In a sliding door's drive, a toothed belt 9 mm wide runs up and down in front of a fixed steel plate. This part joins the belt to the door's carrier. The belt's centreline is 14.5 mm in front of the plate, and its smooth back faces sideways, toward the part. The carrier's rear face lies 29 mm in front of the plate, with two clearance holes for M3, 22 mm apart in height and 6.35 mm to the side of the belt's back.

A bought ribbed clamp plate, 22 mm square, grips the toothed side; its four M3 screws are 15 mm apart across the belt and 10 along it, and reach 6.7 mm past the belt's back. The motor can pull with 57 N at most, in both directions. Production is 2,000 a year, and the part must not touch the fixed plate, nor what stands on it: the head of a motor screw, 2.2 mm high, which lies behind the part at the bottom of its travel, and a camera that the part passes, whose near side is 15.7 mm from the belt's back.

Two flat faces at right angles are all that is asked: one for the belt's back, one for the carrier. Standard 12.7 by 25.4 mm bar in 6061-T6 has both, so it is sawn to 30 mm and only needs holes.

The 25.4 mm side reaches back from the carrier and leaves 3.6 mm to the fixed plate, and 1.4 mm to the screw's head. The 12.7 mm side leaves 3 mm to the camera. The 30 mm length holds the 22 mm clamp plate and keeps the carrier's screws 4 mm from the ends.

All six holes are blind M3 with 8 mm of thread. The clamp's screws use 6.7 mm of it. The 11 mm drilling stops inside the 12.7 mm thickness. The two carrier holes lie 6 mm above and below the nearest clamp holes, which leaves 3 mm of metal where they cross.

The pull acts 14.5 mm from the carrier: 57 × 14.5 / 22 = 38 N on a screw, which is little for M3.

The part in CadQuery (millimetres):

```python
"""Belt block, centred on the origin with z up: the belt's back lies on its +x face, the carrier on its -y face.
MAST_Y (the fixed plate's front), BELT_Y, CARRIER_Y and CLAMP_Y (the block's middle) count from the machine's middle."""

import math
import cadquery as cq


def corners(w, h, x=0, y=0):
    return [(x + i * w / 2, y + j * h / 2) for i in SIDES for j in SIDES]


SIDES = (1, -1)
PITCH = {3: 0.5, 4: 0.7, 5: 0.8, 6: 1}
BLIND = {6: (16, 21), 4: (12, 16), 3: (8, 11)}  # depth of thread and of drill
MAST_Y = -135
CARRIAGE_H = 13
BELT_Y = MAST_Y - 14.5
CARRIER_Y = MAST_Y - CARRIAGE_H
CARRIER_RISE = 16
CLAMP_W, CLAMP_L, CLAMP_H = 12.7, 25.4, 30
CLAMP_SCREWS, CLAMP_FIXING_ZS = corners(15, 10), (-11, 11)  # two screws on each side of the belt
CLAMP_Y = CARRIER_Y - CARRIER_RISE + CLAMP_L / 2


def tan(degrees):
    return math.tan(math.radians(degrees))


def turned(*points):
    """A round body from its half section, as radius and height."""
    return cq.Workplane("XZ").polyline(points).close().revolve(360, (0, 0), (0, 1))


def tapped_end(d, z, way):
    """The half section of a blind tapped hole in a face at z, from its mouth to the drill's point."""
    thread, drilled = BLIND[d]
    core = (d - PITCH[d]) / 2
    return [(r, z + way * depth) for r, depth in ((d / 2, 0), (d / 2, thread), (core, thread), (core, drilled), (0, drilled + core / tan(59)))]


hole = turned((0, 0), *tapped_end(3, 0, -1)).val()

screws = (
    cq.Workplane("YZ", origin=(CLAMP_W / 2, BELT_Y - CLAMP_Y, 0))
    .pushPoints(CLAMP_SCREWS)
    .eachpoint(lambda loc: hole.moved(loc), useLocalCoordinates=True)
)
fixings = (
    cq.Workplane("XZ", origin=(0, -CLAMP_L / 2, 0))
    .pushPoints([(0, z) for z in CLAMP_FIXING_ZS])
    .eachpoint(lambda loc: hole.moved(loc), useLocalCoordinates=True)
)

result = cq.Workplane("XY").box(CLAMP_W, CLAMP_L, CLAMP_H).cut(screws).cut(fixings)
```
